This is the upper half of a robot's removable mopping tank, which with a base under z = 16.8, raised to 20.6 over two 12.2 mm wide runner channels at y = ±52, must hold 250 ml and show its level. With the origin on the floor under the body's centre (x forward, y left), it has the space behind x = −99 inside radius 175, up to z = 54.5, but only to 31.5 within 102 mm of (−55, 0), where the fan sits. A 3 mm probe enters through a valve for a 7 mm hole at y = 114, z = 23 in the front wall; a plug needs a 38 × 17 slot, 8 deep, at (−120, −101), turned −52 degrees, with a tab toward the rear; and a latch 32 wide, with a spring of 8.8 outside, slides 3 mm upright at (−168, 0) from z = 33. The pump feeds two outlets with 0.4 restrictors. Build 500,000 yearly.

Clear ABS shows the level, and leaving the piece open below lets one core form the whole room; the base is joined on afterwards. Walls are 1.8. The form is a full-height crescent, up to z = 54, behind a shelf at z = 31 under the fan. Three pillars hold shelf and base apart.

The latch's seat cuts the crescent's upper part in two, so each half needs its own way out for air. The far half has a 1.6 vent in its roof. On the filler's side, two 3 mm slots in the neck let air escape during filling, and the plug covers them afterwards. So this half's roof has a 1.6 vent too, at (−155, −45). Without it no air can get in there while the pump draws: this half stays full until the far one has sunk to about z = 31, and so shows some 50 ml too much. With two vents a tipped tank drips, so it must be carried level.

The outlet sits above the floor, so a small shaft round it reaches down to 1.2 above the base. The pump then draws nearly the last water, and the gap holds back bits over 1.2. Finer grit still passes and can block the 0.4 restrictors, so the tube from probe to pump needs an in-line filter with a 0.2 mesh. A 4.5 post guides the latch, and a dish 6 deep lets a fingertip under the plug's tab.

The model, in FreeCAD:

```python
"""Tank."""

import math

import FreeCAD as App
import Part
from FreeCAD import Vector

DRAFT = 0.6
SMALL_PILOT = 1.75
PILOT_DEPTH = 8
SHUT_OFF = 4
THIN_CORNER = 0.9
BODY_R = 175
PORT_Y = 114
PORT_Z = 23
TANK_X = -100
TANK_Z = (15, 54)
TANK_WALL = 1.8
TANK_CORNER = 4
TANK_TIP = 141.5
SHELF_Z = 31
FAN_BAY = (-55, 0)
FAN_BAY_R = 102
FILLER = (-120, -101)
FILLER_TURN = -52
FILLER_SIZE = (38, 17)
DISH, DISH_SIZE, DISH_DEPTH, PULL_TAB = (-34, -2), (22, 14), 6, (-33, 9)  # from the filler's middle, along it
TANK_VENTS, TANK_VENT_D, NECK_SLOT, NECK_DEPTHS = [(FILLER[0], -FILLER[1]), (-155, -45)], 1.6, 3, (3.6, 8)
RUNNER_Y, RUNNER_W, RUNNER_TOP, RUNNER_END = 52, 8, 18.8, -158
LATCH_HALF = 16
LATCH_SEAT = 33
LATCH_POST = (-168, 0)
LATCH_POST_Z = 45
LATCH_FRONT = -158.3
PICKUP = (12, 14)
PICKUP_GAP = 1.2
VALVE_HOLE = 7

UP = Vector(0, 0, 1)


def rect(x0, x1, y0, y1, r=0, z=0):
    """The wire of a rectangle at height z, its corners rounded by r; a slot if r is half its width."""
    if not r:
        return Part.makePolygon([Vector(x, y, z) for x, y in ((x0, y0), (x1, y0), (x1, y1), (x0, y1), (x0, y0))])
    if y1 - y0 - 2 * r < 1e-6:
        middle = (y0 + y1) / 2
        turns = [(x1 - r, middle, -90, 90), (x0 + r, middle, 90, 270)]
    else:
        turns = [(x1 - r, y0 + r, 270, 360), (x1 - r, y1 - r, 0, 90), (x0 + r, y1 - r, 90, 180), (x0 + r, y0 + r, 180, 270)]
    arcs = [Part.makeCircle(r, Vector(x, y, z), UP, start, end) for x, y, start, end in turns]
    edges = []
    for arc, following in zip(arcs, arcs[1:] + arcs[:1]):
        edges += [arc, Part.makeLine(arc.valueAt(arc.LastParameter), following.valueAt(following.FirstParameter))]
    return Part.Wire(edges)


def slot(length, width, centre=(0, 0)):
    """The limits and the corner radius of a slot along x."""
    x, y = centre
    return x - length / 2, x + length / 2, y - width / 2, y + width / 2, width / 2


def both(solid):
    """A solid on the left, and its mirror image on the right."""
    return [solid, solid.mirror(Vector(0, 0, 0), Vector(0, 1, 0))]


def drafted(plan, z0, z1, angle=DRAFT):
    """The rectangle or slot, lying at z0, drawn to z1 and narrowing on its way by the draft angle."""
    x0, x1, y0, y1, r = (tuple(plan) + (0,))[:5]
    start = rect(x0, x1, y0, y1, r, z0)
    if not angle:
        return Part.Face(start).extrude(Vector(0, 0, z1 - z0))
    d = abs(z1 - z0) * math.tan(math.radians(angle))
    end = rect(x0 + d, x1 - d, y0 + d, y1 - d, r - d if r else 0, z1)
    return Part.makeLoft([start, end], True, True)


def drafted_disc(r, centre, z0, z1, angle=DRAFT):
    """The disc, lying at z0, drawn to z1 and narrowing on its way by the draft angle."""
    height = abs(z1 - z0)
    end = r - height * math.tan(math.radians(angle))
    low, high = (r, end) if z1 > z0 else (end, r)
    return Part.makeCone(low, high, height, Vector(centre[0], centre[1], min(z0, z1)))


def corners(solid):
    """The sharp inside edges of a solid."""
    found = []
    for edge in solid.Edges:
        faces = solid.ancestorsOfType(edge, Part.Face)
        if len(faces) != 2:
            continue
        middle = edge.valueAt((edge.FirstParameter + edge.LastParameter) / 2)
        first, second = [face.normalAt(*face.Surface.parameter(middle)) for face in faces]
        if first.cross(second).Length > 0.1 and solid.isInside(middle + (first - second) * 0.05, 1e-6, False):
            found.append(edge)
    return found


def domed(solid, r, floor):
    """A core with the edges of its floor rounded."""
    return solid.makeFillet(r, [e for e in solid.Edges if abs(e.CenterOfMass.z - floor) < 0.001])


def holes(points, d, z0, z1):
    return [Part.makeCylinder(d / 2, z0 - z1, Vector(x, y, z1)) for x, y in points]


def tank_form(inset):
    """The tank's outside, or the room in it: a full-height crescent behind a low shelf that passes under the fan."""
    base, top = TANK_Z[0] + TANK_WALL, TANK_Z[1] - inset
    form = drafted_disc(BODY_R - inset, (0, 0), base, top)
    form = form.common(drafted((-200, TANK_X - inset, inset - TANK_TIP, TANK_TIP - inset), base, top))

    side = [(-200, 0), (TANK_X - inset + 0.4, 0), (TANK_X - inset - 0.6, top), (-200, top), (-200, 0)]
    side = Part.Face(Part.makePolygon([Vector(x, -BODY_R, z) for x, z in side])).extrude(Vector(0, 2 * BODY_R, 0))
    corner = Vector(TANK_X - inset - 0.6, 0, top)
    side = side.makeFillet(TANK_CORNER - inset, [e for e in side.Edges if e.CenterOfMass.distanceToPoint(corner) < 0.01])
    form = form.common(side)

    fan = drafted_disc(FAN_BAY_R + 0.3 + inset, FAN_BAY, TANK_Z[1], SHELF_Z - inset)
    form = form.cut(domed(fan, THIN_CORNER + inset, SHELF_Z - inset))
    latch = drafted((-200, -140, -LATCH_HALF - 0.5 - inset, LATCH_HALF + 0.5 + inset), TANK_Z[1], LATCH_SEAT - inset)
    form = form.cut(domed(latch, THIN_CORNER + inset, LATCH_SEAT - inset))
    return form.Solids[0]


def filler(grow=0):
    return slot(FILLER_SIZE[0] + 2 * grow, FILLER_SIZE[1] + 2 * grow)


def by_filler(solid):
    return solid.rotated(Vector(0, 0, 0), UP, FILLER_TURN).translated(Vector(FILLER[0], FILLER[1], 0))


def neck_slots():
    """They let the air out from under the tank's roof as it fills."""
    half, reach, (seat, end) = NECK_SLOT / 2, FILLER_SIZE[1] / 2 + 3, NECK_DEPTHS
    return by_filler(drafted((-half, half, -reach, reach), TANK_Z[1] - end, TANK_Z[1] - seat, SHUT_OFF))


def finger_dish(grow=0):
    return slot(DISH_SIZE[0] + 2 * grow, DISH_SIZE[1] + 2 * grow, DISH)


def pull_tab(grow=0):
    end, width = PULL_TAB
    return end - grow, -FILLER_SIZE[0] / 2 + 2, DISH[1] - width / 2 - grow, DISH[1] + width / 2 + grow, 2


def runner_grooves(grow):
    return RUNNER_END - 1 - grow, TANK_X + 5, RUNNER_Y - RUNNER_W / 2 - 0.3 - grow, RUNNER_Y + RUNNER_W / 2 + 0.3 + grow


base, top = TANK_Z[0] + TANK_WALL, TANK_Z[1]
tank = tank_form(0).cut(tank_form(TANK_WALL)).Solids[0]
tank = tank.makeFillet(THIN_CORNER, [e for e in corners(tank) if abs(e.CenterOfMass.y) <= TANK_TIP - 6])

for plan in (filler(4), pull_tab(2)):
    tank = tank.fuse(by_filler(drafted(plan, top - 1, top - NECK_DEPTHS[0], 0)))
tank = tank.removeSplitter()
tank = tank.fuse(by_filler(drafted(filler(1.6), top - 1, top - NECK_DEPTHS[1]))).removeSplitter()
dish = drafted(finger_dish(TANK_WALL), top - 1, top - DISH_DEPTH - TANK_WALL)  # lets a fingertip under the plug's tab
tank = tank.fuse(by_filler(dish)).removeSplitter()
tank = tank.cut(by_filler(domed(drafted(finger_dish(), top, top - DISH_DEPTH), THIN_CORNER, top - DISH_DEPTH)))
for plan in (filler(2.5), pull_tab(0.3)):
    tank = tank.cut(by_filler(drafted(plan, top, top - 1.8, 0)))
tank = tank.removeSplitter()
tank = tank.cut(by_filler(drafted(filler(), top, top - NECK_DEPTHS[1], 0.5)))
tank = tank.cut(neck_slots())
tank = tank.cut(holes(TANK_VENTS, TANK_VENT_D, top, top - TANK_WALL))  # one for each side of the latch, so that both halves sink together; a tipped tank drips through them

rib = drafted((BODY_R - 9, BODY_R - 1, -0.8, 0.8), top - 1, base + 6)
tank = tank.fuse([rib.rotated(Vector(0, 0, 0), UP, turn) for turn in (171, -171)]).removeSplitter()
tank = tank.fuse([drafted_disc(1.7, (-118, y), SHELF_Z - 1, base) for y in (-36, 0, 36)]).removeSplitter()  # stays between shelf and base
tank = tank.fuse(drafted_disc(2.25, LATCH_POST, LATCH_SEAT, LATCH_POST_Z, 0.5)).removeSplitter()
tank = tank.cut(holes([LATCH_POST], SMALL_PILOT, LATCH_POST_Z, LATCH_POST_Z - PILOT_DEPTH))

keeper = drafted((LATCH_FRONT + 0.2, -150, LATCH_HALF - 3.5, LATCH_HALF + 1.2), LATCH_SEAT - 1, top - 2, 0.5)
keeper = keeper.cut(drafted_disc(FAN_BAY_R + 0.4, FAN_BAY, LATCH_SEAT - 1, top - 2, -0.5))
tank = tank.fuse(both(keeper)).removeSplitter()  # keep the latch upright

pickup = drafted((TANK_X - PICKUP[0], TANK_X, PORT_Y - PICKUP[1] / 2, PORT_Y + PICKUP[1] / 2), top, base + PICKUP_GAP, 0.5)
shaft = (TANK_X - PICKUP[0] + TANK_WALL, TANK_X + 2, PORT_Y - PICKUP[1] / 2 + TANK_WALL, PORT_Y + PICKUP[1] / 2 - TANK_WALL, THIN_CORNER)
pickup = pickup.cut(drafted(shaft, top, base + PICKUP_GAP, -0.5))
tank = tank.fuse(pickup.common(tank_form(TANK_WALL / 2))).removeSplitter()  # the valve draws from the floor through this shaft, whose gap holds back only coarse bits

tank = tank.cut(both(drafted(runner_grooves(TANK_WALL), TANK_Z[0], RUNNER_TOP + TANK_WALL)))
tank = tank.cut(Part.makeCylinder(VALVE_HOLE / 2, 5, Vector(TANK_X - 4, PORT_Y, PORT_Z), Vector(1, 0, 0)))

result = tank
Part.show(result)
```
